- Inside a drone's pod, this part backs a belly of 0.6 mm aluminium and spreads the loads of payload and landing gear.
- Datum: centre line, x to the left, y aft from the wing's leading edge.
- Room: y = −346 to 440. The flat belly allows about 165 mm of width in front and 145 behind.
- Payload: 10 kg at 3 g, so 294 N down on four M3 screws, 118 x 136 mm apart about y = 122. The space between them stays open.
- Landing gear: four M6 screws, 100 x 26 mm apart about y = 234; 750 N up at each wheel.
- Cross frames stand on it at y = −82, 30, 208 and 262.
- Access from below: 96 mm round at y = −140, and 100 x 130 mm at y = 352. Their covers are held by M3 screws: three on a 108 mm circle, one of them in front, and four 118 x 130 mm apart.
- A power socket of 42 x 22 mm passes at y = −314, an M10 switch at (−36, −208) and an M6 vent at (−40, 274).
- The socket lies in a belly opening of 100 x 96 mm about y = −283 and is held by two M3 screws 54 mm apart. That opening's cover has four M3 screws in the board, 118 x 96 mm apart.
- Spilt petrol must drain, through 6 mm holes in the belly at (0, −25), (±69, 40) and (±69, 274).
- Yearly need: 100.

A flat board with many openings suits laser cutting, so I use 4 mm birch plywood; it needs varnish against petrol. It is bonded to the belly wherever the two meet, which keeps the thin aluminium flat; in front, from y = −331 to −296, it bridges the belly's opening.

The board tapers with the pod, from 152 to 134 mm wide. Beside the 100 mm payload opening about 20 mm remain on each side. That is enough because all four payload screws lie within about 25 mm of a cross frame, so the strips hardly bend. Under the landing gear, from y = 190 to 287, no hole is larger than 10 mm.

In front the board runs back to y = −296 and takes the power socket's hole. An opening behind it, to y = −235, lets fingers reach the socket's leads.

Four 10 mm holes bite into the edges at y = 40 and 274, where liquid would collect between board and chine. An opening of 90 x 76 mm about y = −25 leads petrol to the drain in the middle. The cover screws' holes are drilled at 3.6 mm for M3.

The model, in build123d:

```python
"""Keel."""

from math import cos, radians, sin
from build123d import *

BOND = 0.1  # glue line between a skin and what it lies on
SEAM_Y = -350
BAY_HOLES = [(-283, 96), (122, 136), (352, 130)]  # middle and length of the three belly openings
BAY_HALF, PORT_Y, PORT_D = 50, -140, 96
GEAR_Y, GEAR_BOLTS = 234, (100, 26)
SWITCH_X, SWITCH_Y, SWITCH_HOLE = -36, -208, 10.2  # the ignition switch, in the belly ahead of the tank bay
ARMING_Y, ARMING_FLANGE, ARMING_BODY = -314, (64, 24), (42, 22, 26)  # the arming plug, in the belly
VENT_X = -40
VENT_Y = 274
VENT_HOLE = 6.2
DRAIN_Y = (-25, 505)
GUTTER_DRAINS = [(x, y) for x in (-69, 69) for y in (40, VENT_Y)]  # at the keel's edges
BAY_SCREWS = [(x, y) for y0, length in BAY_HOLES for x in (-59, 59) for y in (y0 - length / 2, y0 + length / 2)]
PORT_ANGLES = (30, 150, 270)
PORT_SCREWS = [(54 * cos(radians(a)), PORT_Y + 54 * sin(radians(a))) for a in PORT_ANGLES]
ARMING_SCREWS = [(-27, ARMING_Y), (27, ARMING_Y)]
COVER_HOLE = 3.6


def corners(width, length, x=0, y=0):
    return [(x + i * width / 2, y + j * length / 2) for i in (-1, 1) for j in (-1, 1)]


def belly_openings():
    with BuildSketch() as openings:
        for y, length in BAY_HOLES:
            with Locations((0, y)):
                RectangleRounded(2 * BAY_HALF, length, 12)
        with Locations((0, PORT_Y)):
            Circle(PORT_D / 2)
    return openings.sketch


KEEL_HOLES = [(BAY_SCREWS + PORT_SCREWS, COVER_HOLE), (corners(*GEAR_BOLTS, 0, GEAR_Y), 6.6), ([(VENT_X, VENT_Y)], VENT_HOLE), ([(SWITCH_X, SWITCH_Y)], SWITCH_HOLE)]


def plate(sketch, thickness, plane=Plane.XY):
    """A flat piece, standing on its plane."""
    with BuildPart() as part:
        with BuildSketch(plane):
            add(sketch)
        extrude(amount=thickness)
    return part.part


def holes(points, d):
    """Round holes in the sketch that is being drawn."""
    return [Face(Wire.make_circle(d / 2, Plane((x, y, 0)))) for x, y in points]


def notch(x0, x1, y0, y1):
    return Face(Wire.make_polygon([(x0, y0), (x1, y0), (x1, y1), (x0, y1)] if (x1 - x0) * (y1 - y0) > 0 else [(x0, y0), (x0, y1), (x1, y1), (x1, y0)]))


PLY = 4
KEEL_Y = (SEAM_Y + PLY + BOND, 440)
KEEL_HALF = (76, 67)
LIMBER_D = 10


def keel_half(y):
    return KEEL_HALF[0] + (KEEL_HALF[1] - KEEL_HALF[0]) * (y - KEEL_Y[0]) / (KEEL_Y[1] - KEEL_Y[0])


with BuildSketch() as keel:
    Polygon(*((k * keel_half(y), y) for k, y in zip((-1, 1, 1, -1), (KEEL_Y[0], KEEL_Y[0], KEEL_Y[1] - 0.1, KEEL_Y[1] - 0.1))), align=None)
    add(belly_openings(), mode=Mode.SUBTRACT)
    add(notch(-BAY_HALF - 1, BAY_HALF + 1, KEEL_Y[0], ARMING_Y + ARMING_FLANGE[1] / 2 + 6))  # it carries the arming socket
    add([h for points, d in KEEL_HOLES for h in holes(points, d)] + holes(ARMING_SCREWS, COVER_HOLE) + holes(GUTTER_DRAINS, LIMBER_D), mode=Mode.SUBTRACT)
    with Locations((0, ARMING_Y)):
        Rectangle(ARMING_BODY[0] + 0.6, ARMING_BODY[1] + 0.6, mode=Mode.SUBTRACT)
    with Locations((0, DRAIN_Y[0])):
        RectangleRounded(90, 76, 16, mode=Mode.SUBTRACT)

result = plate(keel.sketch, PLY)
```
